This link joins the shoulder and elbow reducers of a palletizing robot, 700 mm apart, whose output faces (176 and 138 mm across) lie in one plane. The shoulder takes 21 M8 on a 160 mm circle and six M10 on 116 mm, the elbow 15 M8 on 120 mm. On the other side, on the elbow axis, sits a trunnion with a 30 mm spigot and six M8 on 66 mm. Three steel stop blocks mount on the reducers' side, 23 mm nearer the drives than the output faces. The shoulder's, centred about 165 mm along the link, has four M12 and two 20 mm dowels and brings 63 kN. The elbow's two, at (558, 61) and (482, -49) mm from the shoulder, have two M12 and a 12 mm dowel each and bring up to 22 kN each. The reducers' cases, 196 and 154 mm across from 6 mm behind the output faces, reach into the link and must turn free of it. The link also carries two clamps for the cable conduit, 160 and 535 mm along it on the trunnion's side, each with two M5 48 mm apart; on the reducers' side an M5 earth screw and seats for two 6 mm gauge pins, which set the joints' zeros; and an M10 x 1 grease drain for each reducer. The shoulder drive peaks at 2,695 N m and has little torque to spare for weight. 300 a year.

Weight matters and 300 a year pay for a pattern, so the link is sand-cast in A356, heat-treated to T6, as a closed box with walls of about 12 mm. It is 230 mm deep at the shoulder and about 180 at the elbow. At mid-length the drive's peak gives roughly 2,695 N m / 235 cm³ = 11 MPa. The shoulder's stop is harder on it: 63 kN at 156 mm from the axis is 9.8 kN m, which makes at most 42 MPa, about a quarter of the 165 MPa at which A356-T6 yields. So the box is sized for stiffness, which an open channel would lack in twist.

The core stands in two oval windows, 88 x 58 mm, through both broad faces. They lie on the middle line, where bending takes least from them.

Both reducer seats and the trunnion's bore are milled in one set-up, so the two axes stay parallel. Under the carrier screws 27 mm of metal remain, and their seats are wide enough for hardened washers that spread the preload on aluminium.

Inside, solid bosses back the three stop blocks and give their M12 threads 27 to 30 mm of depth.

The model, in CadQuery:

```python
"""Upper arm.

X runs along the link from the shoulder axis (J2) to the elbow axis (J3). Z points away from the drives; the reducers' output faces lie at Z = 78.
"""

import math
import cadquery as cq

UP = (0, 0, 1)
DOWN = (0, 0, -1)
FAR = (0, 1, 0)
FRONT = (1, 0, 0)
FLIP = cq.Location((0, 0, 0), FRONT, 180)


class Holes:
    """Like holes that start at spots, on a face that looks along way."""

    def __init__(self, spots, way, d, depth, pitch=0, through=False, seat=()):
        self.spots = spots
        self.way = way
        self.d = d
        self.depth = depth
        self.pitch = pitch  # tapped, if not 0
        self.through = through
        self.seat = seat  # diameter and height of a counterbore or spot face over the spot


class Bore:
    """A stepped bore whose mouth looks along way. Each step: diameter, depth from the mouth, lead-in chamfer."""

    def __init__(self, at, way, steps):
        self.at = at
        self.way = way
        self.steps = steps


class Reducer:
    """Sizes of a two-stage cycloidal reducer."""

    def __init__(self, face_d, body_d):
        self.face_d = face_d
        self.body_d = body_d


def facing(at, way):
    """The location at a point that looks along way."""
    return cq.Location(cq.Plane(at, FAR if way == FRONT else FRONT, way))


def place(x=0, y=0, z=0, angle=0):
    """The location at a point, turned about Z."""
    return cq.Location((x, y, z), UP, angle)


def spot(location, x, y):
    """Where a point of the location's XY plane lies."""
    return (location * place(x, y)).toTuple()[0]


def circle(count, d, at=(0, 0, 0), start=None):
    """Spots on a bolt circle; the first lies half a pitch from X unless start says otherwise."""
    first = 180 / count if start is None else start
    angles = [math.radians(first + 360 * k / count) for k in range(count)]
    return [(at[0] + d / 2 * math.cos(a), at[1] + d / 2 * math.sin(a), at[2]) for a in angles]


def pair(at, apart, angle=0):
    """Two spots, on a line through at."""
    return circle(2, apart, at, angle)


ARM_L = 700
ARM_SWING = (25, 120)
ARMS_ENCLOSE = (60, 170)
OVERRUN = 3
DRAFT, STOCK, LEAD_IN = 2, 3, 0.8
PITCH = {3: 0.5, 4: 0.7, 5: 0.8, 6: 1, 8: 1.25, 10: 1.5, 12: 1.75, 16: 2}
RUN_OUT = 3  # pitches of drilled hole under a blind thread
DOWEL = (12, 40)
BIG_DOWEL = (20, 60)
REAM_PRESS = -0.02  # in the part that keeps a dowel
DOWEL_PRESS = DOWEL[0] + REAM_PRESS
GAUGE_D = 6
GAUGE_SEAT = 10
LONG_BUMPER_H = 53
SHOULDER_RV = Reducer(176, 196)
ELBOW_RV = Reducer(138, 154)
CLAMP_HOLES = 48
CLAMP_L = 30
PLUG_D = 10
PLUG_PITCH = 1
HARD_WASHERS = {8: (8.4, 18), 10: (10.5, 22)}


def tapped(spots, way, d, depth, through=False):
    return Holes(spots, way, d, depth, PITCH[d], through)


CHEEK_R = 138
CARRIER_Z = 78  # output faces of the J2 and J3 reducers
CHEEK_STOP_ANGLES = (-16, 164)
SHOULDER_ZERO = 128  # from J2, with the upper arm upright
PORT_THREAD = 14
ARM_FAR, ARM_MID, ARM_NEAR, ARM_FACE, ARM_FLOOR, ARM_WALL = 55, 100, 146, 143, 116, 12
ARM_HUBS = ((0, 125, SHOULDER_RV), (ARM_L, 101, ELBOW_RV))
ARM_ROWS = [(30, 115), (130, 105), (230, 98), (400, 93), (560, 90), (680, 91)]  # half widths along it
ARM_FACET = (27, 30)
ARM_ROOM = [(92, 95), (140, 91), (230, 85), (400, 80), (632, 77)]
ARM_WINDOWS, ARM_WINDOW = (264, 452), (88, 58)
ARM_LUG = [(640, 60, 4), (680, 88, 4), (640, 104, 3), (626, 128, 3), (535, 80, 4)]
ARM_PIP = (354, -78)
ARM_BORES = [Bore((x, 0, ARM_FAR), DOWN, [(rv.body_d + 6, 19, 0), (rv.face_d, CARRIER_Z - ARM_FAR, LEAD_IN)]) for x, _, rv in ARM_HUBS]
CARRIER_GRIP = 27
SHOULDER_SCREWS, SHOULDER_BOLTS, ELBOW_SCREWS = (
    Holes([(x, y, CARRIER_Z + CARRIER_GRIP) for x, y, _ in spots], UP, d + 1, CARRIER_GRIP, through=True, seat=(HARD_WASHERS[d][1] + 1, ARM_FLOOR - CARRIER_Z - CARRIER_GRIP))
    for spots, d in ((circle(21, 160), 8), (circle(3, 116, start=-13) + circle(3, 116, start=13), 10), (circle(15, 120, (ARM_L, 0, 0)), 8)))
ARM_POCKET, ARM_POCKET_DEPTH, ARM_RIM = (34, -28, 66, 28), 9, 31
TRUNNION_PILOT = 30
TRUNNION_BORE = Bore((ARM_L, 0, CARRIER_Z), DOWN, [(TRUNNION_PILOT, ARM_FLOOR - CARRIER_Z, LEAD_IN)])
TRUNNION_BORE.steps = [(TRUNNION_PILOT, CARRIER_Z - ARM_FLOOR, LEAD_IN)] if ARM_FLOOR < CARRIER_Z else TRUNNION_BORE.steps
TRUNNION_TAPS = tapped(circle(6, 66, (ARM_L, 0, ARM_FLOOR)), UP, 8, 18)
ARM_CLAMPS = [((160, 0, ARM_NEAR), -15), ((535, 0, ARM_NEAR), -20)]  # on cast pads, with the angle of the conduit there
ARM_CLAMP_TAPS = tapped([p for at, a in ARM_CLAMPS for p in pair(at, CLAMP_HOLES, a + 90)], UP, 5, ARM_WALL + ARM_NEAR - ARM_FACE, True)
ARM_DRAINS = [((0, 0, ARM_FLOOR), UP, ARM_FLOOR - CARRIER_Z + 1), ((ARM_L + ARM_HUBS[1][1], 0, 90), FRONT, 87)]  # of J2 and J3
ARM_BOND = tapped([(345, 0, ARM_FAR)], DOWN, 5, ARM_WALL + 2, True)  # earth point
FOREARM_STOP_ANGLE = 126  # the face of the lug that ends the opening of J3
BELLY_AT, BELLY_SLOPE = (134, -65), 16  # where the forearm's underside ends the closing of J3
ELBOW_ZERO = (112, -30)  # with the arms at their closest
DOG_SEAT = 4
SHOULDER_DOG_R = 156
SHOULDER_DOG_W = 44.45
SHOULDER_MEETS = (CHEEK_STOP_ANGLES[0] - ARM_SWING[0] + OVERRUN, CHEEK_STOP_ANGLES[1] - ARM_SWING[1] - OVERRUN)  # forward, back
MITRE = (SHOULDER_MEETS[1] - SHOULDER_MEETS[0]) / 2
SHOULDER_DOG = place(z=ARM_FAR, angle=sum(SHOULDER_MEETS) / 2) * FLIP
MITRE_AT = spot(place(angle=MITRE), SHOULDER_DOG_R, -LONG_BUMPER_H)
SHOULDER_DOG_X = (CHEEK_R + 4, CHEEK_R + 4 + SHOULDER_DOG_W)
SHOULDER_DOG_END = [(x, MITRE_AT[1] + (x - MITRE_AT[0]) * math.tan(math.radians(MITRE))) for x in SHOULDER_DOG_X]
SHOULDER_DOG_HOLES = pair((154, 0, 0), 26, 90) + pair((175, 0, 0), 118, 90)
SHOULDER_DOG_DOWELS = pair((167, 0, 0), 66, 90)
SHOULDER_DOG_TAPS = tapped([spot(SHOULDER_DOG, x, y) for x, y, _ in SHOULDER_DOG_HOLES], DOWN, 12, 30)
SHOULDER_DOWELS = Holes([spot(SHOULDER_DOG, x, y) for x, y, _ in SHOULDER_DOG_DOWELS], DOWN, BIG_DOWEL[0] + REAM_PRESS, BIG_DOWEL[1] / 2 + 2)
DOG_L, DOG_W, ELBOW_DOG_R = 76, 25.4, 122
DOG_BOSSES = [((50, -130, 198, 130), 104), ((520, 32, 680, 130), 94), ((440, -130, 520, -30), 94)]  # inside the arm, for the threads and dowels of all three dogs; with their tops
DOG_ANGLES = (FOREARM_STOP_ANGLE + ARMS_ENCLOSE[1] + OVERRUN - 180, ARMS_ENCLOSE[0] - OVERRUN - 180)
BUMPER_FACES = [
    place(ARM_L, angle=DOG_ANGLES[0]) * place(ELBOW_DOG_R, angle=90),
    place(ARM_L, angle=DOG_ANGLES[1]) * place(*BELLY_AT, angle=BELLY_SLOPE - 90),
]  # open, closed
DOGS = [face * place(LONG_BUMPER_H, 0, ARM_FAR) * FLIP for face in BUMPER_FACES]
DOG_DOWEL = (42, 0, 0)
DOG_HOLES = pair(DOG_DOWEL, 40)
ARM_DOG_TAPS = tapped([spot(dog, x, y) for dog in DOGS for x, y, _ in DOG_HOLES], DOWN, 12, 27)
ARM_DOWELS = Holes([spot(dog, *DOG_DOWEL[:2]) for dog in DOGS], DOWN, DOWEL_PRESS, DOWEL[1] / 2 + 2)
ARM_ZEROS = Holes([(SHOULDER_ZERO, 0, ARM_FAR), spot(place(ARM_L, 0, ARM_FAR, ARMS_ENCLOSE[0] - 180), *ELBOW_ZERO)], DOWN, GAUGE_D, GAUGE_SEAT)


def outline(corners, plane="XY", origin=(0, 0, 0)):
    """The closed wire through the corners (x, y); a third number rounds that corner."""
    ends = []
    for before, (x, y, *r), after in zip(corners[-1:] + corners[:-1], corners, corners[1:] + corners[:1]):
        p = cq.Vector(x, y)
        a, b = (cq.Vector(*before[:2]) - p).normalized(), (cq.Vector(*after[:2]) - p).normalized()
        half = a.getAngle(b) / 2
        run = r[0] / math.tan(half) if r else 0
        mid = p + (a + b).normalized() * (r[0] * (1 / math.sin(half) - 1)) if run else None
        ends.append((p + a * run, mid, p + b * run))
    here = ends[0][0]
    wire = cq.Workplane(plane, origin=origin).moveTo(here.x, here.y)
    for start, mid, end in ends:
        if (start - here).Length > 1e-6:
            wire = wire.lineTo(start.x, start.y)
        if mid is not None:
            wire = wire.threePointArc((mid.x, mid.y), (end.x, end.y))
        here = end
    return wire.close()


def oblong(x0, y0, x1, y1, r=0):
    return [(x0, y0, r), (x1, y0, r), (x1, y1, r), (x0, y1, r)]


def centred(w, h, r=0, at=(0, 0)):
    return oblong(at[0] - w / 2, at[1] - h / 2, at[0] + w / 2, at[1] + h / 2, r)


def turn(profile, at=(0, 0, 0), way=UP):
    """Revolves the corners (radius, height) about the axis through at."""
    return outline(profile, "XZ").revolve(360, (0, 0), (0, 1)).val().moved(facing(at, way))


def slab(corners, low, mid, high, edge=4, draft=DRAFT):
    """A cast shape that has its outline at the parting, mid, and draft toward both rounded rims."""
    halves = []
    for end in (high, low):
        if end != mid:
            half = outline(corners).extrude(abs(end - mid), taper=draft)
            if edge:
                half = half.faces(">Z").edges().fillet(edge)
            if end < mid:
                half = half.mirror("XY")
            halves.append(half.translate((0, 0, mid)))
    return halves[0].union(halves[1]) if len(halves) > 1 else halves[0]


def recess(corners, face, floor):
    """A cast pocket with sloping sides and a rounded floor."""
    mouth = face + math.copysign(0.5, face - floor)
    return slab(corners, min(mouth, floor), mouth, max(mouth, floor), 2.5, min(12, 90 / abs(face - floor)))


def boss(r, low, mid, high, edge=4):
    """The profile of a round cast boss."""
    lean = math.tan(math.radians(DRAFT))
    return [(0, low), (r - (mid - low) * lean, low, edge), (r, mid), (r - (high - mid) * lean, high, edge), (0, high)]


def blend(part, feature, r=4):
    """Adds the feature and fillets the corner that it makes with the casting."""
    own = cq.Compound.makeCompound(part.edges().vals() + feature.Edges())
    return (
        part.union(feature)
        .edges()
        .filter(lambda e: cq.Vertex.makeVertex(*e.positionAt(0.5).toTuple()).distance(own) > 1e-3)
        .fillet(r)
    )


def bore(part, *bores):
    for each in bores:
        profile, top = [(0, 0)], 0
        for d, depth, lead in each.steps:
            profile += [(d / 2 + lead, -top), *([(d / 2, -top - lead)] if lead else []), (d / 2, -depth)]
            top = depth
        part = part.cut(turn(profile + [(0, -top)], each.at, each.way))
    return part


def back_chamfer(part, each):
    """The lead-in at the other end of a through bore."""
    d, depth, _ = each.steps[-1]
    return part.cut(turn([(0, -depth), (d / 2 + LEAD_IN, -depth), (d / 2 - 1, LEAD_IN + 1 - depth), (0, LEAD_IN + 1 - depth)], each.at, each.way))


def tap_drill(holes):
    return round(holes.d - holes.pitch + 0.001, 1)


def drill(part, *groups):
    for holes in groups:
        r, core = holes.d / 2, tap_drill(holes) / 2
        end = -holes.depth - RUN_OUT * holes.pitch
        mouth = [(0, holes.seat[1] + 1), (holes.seat[0] / 2, holes.seat[1] + 1), (holes.seat[0] / 2, 0), (r, 0)] if holes.seat else [(0, 1), (r, 1)]
        if holes.through:
            floor = [(r, -holes.depth - 1), (0, -holes.depth - 1)]
        else:
            floor = [*([(r, -holes.depth), (core, -holes.depth)] if holes.pitch else []), (core, end), (0, end - 0.6 * core)]
        tool = turn(mouth + floor)
        part = part.cut(cq.Workplane().newObject([tool.moved(facing(at, holes.way)) for at in holes.spots]))
    return part


def grease_ports(part, ports):
    for at, way, depth in ports:
        core = (PLUG_D - PLUG_PITCH) / 2
        part = part.cut(turn([(0, 1), (PLUG_D / 2, 1), (PLUG_D / 2, -PORT_THREAD), (core, -PORT_THREAD), (core, -depth), (0, -depth)], at, way))
    return part


def beam(rows, facet, edge, mid=0):
    """A cast beam along X through rows (x, y0, y1, z0, z1), with draft from mid and its upper corners cut off by facet."""
    sections, lean = [], math.tan(math.radians(DRAFT))
    for x, y0, y1, z0, z1 in rows:
        low, high = (mid - z0) * lean, (z1 - facet[1] - mid) * lean
        side = [(low, z0, edge), (0, mid, 0), (high, z1 - facet[1], edge), (high + facet[0], z1, edge)]
        corners = [(y1 - inset, z, r) for inset, z, r in side] + [(y0 + inset, z, r) for inset, z, r in side[::-1]]
        sections.append(outline(corners, "YZ", (x, 0, 0)).val())
    return cq.Workplane(obj=cq.Solid.makeLoft(sections))


def shoulder_dog_outline(past=0, r=0):
    (inner, short), (outer, long) = SHOULDER_DOG_END
    end = [(inner - past, short + past, r), (outer + past, long + 2 * past, r)]
    return [(x, -y, r) for x, y, r in end] + end[::-1]


def arm_block():
    block = beam([(x, -half, half, ARM_FAR + 2, ARM_FACE) for x, half in ARM_ROWS], ARM_FACET, 9, ARM_MID)
    block = block.union(slab(ARM_LUG, ARM_FAR + 10, ARM_MID, ARM_MID + 14, 1.5))
    block = block.union(turn(boss(9, ARM_MID, ARM_MID + 10, ARM_FACE - 3, 3), (*ARM_PIP, 0)))
    for x, r, _ in ARM_HUBS:
        block = blend(block, turn(boss(r, ARM_FAR - STOCK, ARM_MID, ARM_NEAR, 5), (x, 0, 0)))
        floor = ARM_FLOOR + 2
        block = block.cut(turn([(0, floor), (r - ARM_RIM + 4, floor, 6), (r - 12, ARM_NEAR + 1), (0, ARM_NEAR + 1)], (x, 0, 0)))
    pocket = recess(oblong(*ARM_POCKET, 13), ARM_FLOOR + 2, ARM_FLOOR - ARM_POCKET_DEPTH)
    for angle in (60, 180, 300):
        block = block.cut(pocket.rotate((0, 0, 0), UP, angle))
    seat = slab(oblong(-DOG_SEAT, -DOG_W / 2 - DOG_SEAT, DOG_L + DOG_SEAT, DOG_W / 2 + DOG_SEAT, 6), -ARM_WALL, -ARM_WALL, STOCK, 2)
    for dog in DOGS:
        block = block.union(seat.val().moved(dog))
    block = block.union(slab(shoulder_dog_outline(DOG_SEAT, 4), -ARM_WALL, -ARM_WALL, STOCK, 2).val().moved(SHOULDER_DOG))
    for (x, y, z), angle in ARM_CLAMPS:
        pad = slab(centred(CLAMP_L + 8, CLAMP_HOLES + 20, 8), ARM_FACE - 4, ARM_FACE - 4, z, 2)
        block = block.union(pad.val().moved(place(x, y, angle=angle)))
    for x, y, _ in [*ARM_ZEROS.spots, *ARM_BOND.spots]:
        block = block.union(turn(boss(11, ARM_FAR - STOCK, ARM_MID, ARM_MID + 8, 2), (x, y, 0)))
    return block


def arm_windows(past):
    """The cores' necks through both faces."""
    return [slab(centred(*ARM_WINDOW, ARM_WINDOW[1] / 2 - 1, (x, 0)), ARM_FAR - past, ARM_MID, ARM_FACE + past, 0, 1.2) for x in ARM_WINDOWS]


def arm_room():
    room = beam([(x, -half, half, ARM_FAR + 2 + ARM_WALL, ARM_FACE - ARM_WALL) for x, half in ARM_ROOM], (20, 23), 9, ARM_MID)
    core = room.faces("|X").edges().fillet(6)
    for x, r, _ in ARM_HUBS:
        core = core.cut(turn([(0, ARM_FAR), (r - 8, ARM_FAR), (r - 20, ARM_MID - 4, 60), (r - 4, ARM_NEAR), (0, ARM_NEAR)], (x, 0, 0)))
    for each, top in DOG_BOSSES:
        core = core.cut(slab(oblong(*each, 16), ARM_FAR, ARM_FAR, top, 5))
    return core


arm = arm_block()
for core in [arm_room(), *arm_windows(1)]:
    arm = arm.cut(core)
arm = arm.cut(cq.Workplane(origin=(ARM_L / 2, 0, ARM_FAR)).rect(ARM_L + 400, 400).extrude(-4 * STOCK))
for x, r, _ in ARM_HUBS:
    arm = arm.cut(cq.Workplane(origin=(x, 0, ARM_FLOOR)).circle(r - ARM_RIM).extrude(STOCK + 5))
arm = bore(arm, *ARM_BORES, TRUNNION_BORE)
arm = back_chamfer(arm, TRUNNION_BORE)
arm = drill(arm, SHOULDER_SCREWS, SHOULDER_BOLTS, ELBOW_SCREWS, TRUNNION_TAPS, ARM_CLAMP_TAPS, ARM_DOG_TAPS, ARM_DOWELS, SHOULDER_DOG_TAPS, SHOULDER_DOWELS, ARM_ZEROS, ARM_BOND)
arm = grease_ports(arm, ARM_DRAINS)

result = arm
```
